This seal keeps hose water out of the battery opening in an outdoor robot's rear wall. All sizes are from the middle of the opening.
- Opening: 248 × 107 mm, corner radius 8, in a flat painted wall.
- Hatch: flat, 292 × 151 mm, corner radius 13.5.
- Ten M5 screws, in nuts with closed ends: four along each long side, 64.5 above and below the middle, at 45 and 135 either side; one at the middle of each short side, 135 out.
- Round each screw a spacer, 10 mm outside, holds hatch and wall 2 mm apart.
- The hatch comes off for battery changes, and the seal must stay with it.
- IP65. One per robot, 100 robots a year.

The gap is fixed at 2 mm by the spacers, so the free thickness sets the squeeze. I take 3 mm closed-cell foam, which is pressed by a third. An adhesive face keeps it on the hatch.

The ring runs from 1 mm outside the opening to 1 mm inside the hatch's edge: 250 × 109 mm inside, 290 × 149 outside. It neither hangs into the battery's way nor shows at the rim. The strip is 20 mm wide and the screws run along its middle, so a 10 mm hole for each spacer leaves 5 mm of foam on both sides, and 3.7 mm outside it at the rounded corners. The inner 5 mm keeps water that creeps along a screw out of the opening.

It is laser cut in one piece, so there is no joint at the corners and no cutting die to pay for.

The model, in FreeCAD:

```python
"""Hatch gasket."""

import FreeCAD as App
import Part
from FreeCAD import Vector

FRAME_Z = 132  # less PAN_Z, this gives the 2 mm gap that the spacers hold; the heights serve for nothing else here
PAN_Z = 130
GASKET_T = 3  # free
GASKET_STOP = (5.3, 10, FRAME_Z - PAN_Z)  # spacers that set the squeeze: bore, outside, length
HATCH_OPENING = (248, 107)
HATCH_R = 8
HATCH_LAND = 22
HATCH_SCREWS_ACROSS = 4


def grid(pitch, x=0, y=0):
    """The corners of a hole pattern about (x, y); two holes if one pitch is 0."""
    return sorted({(x + a * pitch[0] / 2, y + b * pitch[1] / 2) for a in (-1, 1) for b in (-1, 1)})


HATCH_PITCH = [side + HATCH_LAND for side in HATCH_OPENING]
HATCH_SCREWS = grid((HATCH_PITCH[0], 0)) + [(HATCH_PITCH[0] * (k / (HATCH_SCREWS_ACROSS - 1) - 0.5), y) for k in range(HATCH_SCREWS_ACROSS) for _, y in grid((0, HATCH_PITCH[1]))]


def hatch_outline(margin):
    """The hatch's opening, grown by a margin all round."""
    length, width = [side + 2 * margin for side in HATCH_OPENING]
    block = Part.makeBox(length, width, GASKET_T, Vector(-length / 2, -width / 2, 0))
    corners = [e for e in block.Edges if e.BoundBox.ZLength > GASKET_T / 2]
    return block.makeFillet(HATCH_R + margin / 4, corners)


gasket = hatch_outline(HATCH_LAND - 1).cut(hatch_outline(1))
holes = [Part.makeCylinder(GASKET_STOP[1] / 2, GASKET_T, Vector(x, y, 0)) for x, y in HATCH_SCREWS]
gasket = gasket.cut(holes)

result = gasket
Part.show(result)
```
